At the rear of a racing drone's camera cage, aerial leads need a fixed exit so that they stay out of the propellers. This part spans the cage and guides them. Datum: its centre, x across the cage, z up, mm.

- Two upright cage plates, 1.5 mm thick, have inner faces at x = ±10. Cross bars 19.9 to 20 mm long set that distance when the cage is screwed together.
- Each plate has a mortise 3.7 mm high and 1.6 mm wide, centred on z = 0.
- Nothing may stand out past the plates' outer faces at x = ±11.5.
- One video aerial lead, with a plug 7 x 3.5 mm, passes through the middle. Two receiver wires, 1.5 mm thick, pass one on each side.
- It must not rattle under motor vibration. Loads are only light pulls on the leads.
- 3,000 pieces a year are needed.

With only light pulls to carry, the mortise settles the thickness: 1.5 mm sheet in a 1.6 mm opening. Carbon-epoxy laminate is drilled and routed to a plain strip 6.4 mm high.

A 3.6 mm tenon at each end enters its mortise and finishes flush with the outer face, 23 mm end to end. Its corners have a 0.3 mm chamfer to find the opening. The tenons alone would rattle in their 0.1 mm of play. The shoulders are therefore 20.1 mm apart, slightly more than the cross bars, and the cage plates clamp them when the screws are tightened. Drilled 0.8 mm reliefs at the tenon roots let the shoulders seat flat.

The video plug passes an 8 x 4 mm slot with 1 mm corner radii, which leaves 1.2 mm of strip above and below. The receiver wires use 2 mm holes 7.5 mm either side of the middle, each 2.5 mm clear of the slot.

The part in build123d (millimetres):

```python
"""Aerial plate, drawn flat: y here is the brief's z, and the origin lies in the middle of one face."""

from build123d import *

PLATE_T = 1.5  # the same sheet as the cage plates
RELIEF_D = 0.8  # drilled relief in the inside corners at the tenon roots
RELIEF_OFFSET = 0.25  # from each edge of the corner to its centre
PINCH = 0.05  # at each cage plate
STANDOFF_L = 20
AERIAL_W = 6.4
TENON_W, TENON_LEAD = 3.6, 0.3
AERIAL_SLOT, AERIAL_SLOT_R = (8, 4), 1
AERIAL_HOLE, AERIAL_HOLE_PITCH = 2, 15
CAGE_IN = STANDOFF_L / 2
CAGE_OUT = CAGE_IN + PLATE_T
SHOULDER_X = CAGE_IN + PINCH


def corners_at(sketch, points):
    """The sketch's vertices that lie nearest to the points."""
    return [sketch.vertices().sort_by_distance((x, y, 0))[0] for x, y in points]


def all_quadrants(x, y):
    return [(x, y), (-x, y), (-x, -y), (x, -y)]


with BuildPart() as plate:
    with BuildSketch() as outline:
        Rectangle(2 * SHOULDER_X, AERIAL_W)
        Rectangle(2 * CAGE_OUT, TENON_W)
        chamfer(corners_at(outline, all_quadrants(CAGE_OUT, TENON_W / 2)), TENON_LEAD)
        with Locations(*all_quadrants(SHOULDER_X + RELIEF_OFFSET, TENON_W / 2 + RELIEF_OFFSET)):
            Circle(RELIEF_D / 2, mode=Mode.SUBTRACT)
        RectangleRounded(*AERIAL_SLOT, AERIAL_SLOT_R, mode=Mode.SUBTRACT)
    extrude(amount=PLATE_T)
    with GridLocations(AERIAL_HOLE_PITCH, 0, 2, 1):
        Hole(AERIAL_HOLE / 2)

result = plate.part
```
